Dirt and air rise through an opening in the floor of a bay into a lift-out dust bin. Seal the joint between them.

- Opening in the bay's floor: 14 × 64 mm, corners of 3 mm radius.
- The bay's front wall stands 2 mm ahead of the opening.
- The bin's underside comes to rest 2.2 mm above the floor.
- The bin's front face comes down 1.3 mm ahead of the opening. Its inlet matches the opening, but starts 1 mm further back.
- The bin is lowered straight down and held only by its weight and some friction, so the seal must yield easily.
- Up to 2,700 Pa, with dust and hair passing by.
- Must stay in the bay when the bin is lifted out.
- One in each robot, 100,000 a year.

A light bin can't squeeze solid rubber, so this is a foam ring, die-cut from 3 mm sheet and glued to the bay's floor. The bin presses it to 2.2 mm, about a quarter, which closes the joint with little force.

The inner edge follows the opening exactly, so that the foam adds no step to catch hair. The bin's own edge still juts 1 mm over the opening in front, where some may catch. The ring is 3 mm wide at the rear and at both ends. In front there are only 2 mm to the wall, so there it is trimmed to 1.8 mm, which keeps the foam from riding up the wall. The bin covers and squeezes only 1.3 mm of that, so this narrow side is where a leak would show first.

The model, in CadQuery:

```python
"""Inlet gasket. z = 0 is the bay's floor; the front is toward -x, and x = 0 lies 27 mm behind the opening."""

import cadquery as cq

BAY_FRONT = -43
MOUTH = (-41, -27, -32, 32)

x0, x1, y0, y1 = MOUTH
middle = ((x0 + x1) / 2, (y0 + y1) / 2, 0)

mouth = (
    cq.Workplane("XY", origin=middle)
    .rect(x1 - x0, y1 - y0)
    .extrude(3)
    .edges("|Z")
    .fillet(3)
)

bay = (
    cq.Workplane("XY", origin=(BAY_FRONT + 0.2, 0, 0))
    .box(-(BAY_FRONT + 0.2), 100, 3, centered=(False, True, False))
)

gasket = (
    cq.Workplane("XY", origin=middle)
    .rect(x1 - x0 + 2 * 3, y1 - y0 + 2 * 3)
    .extrude(3)
    .edges("|Z")
    .fillet(3 + 3)
    .cut(mouth)
    .intersect(bay)
)

result = gasket
```
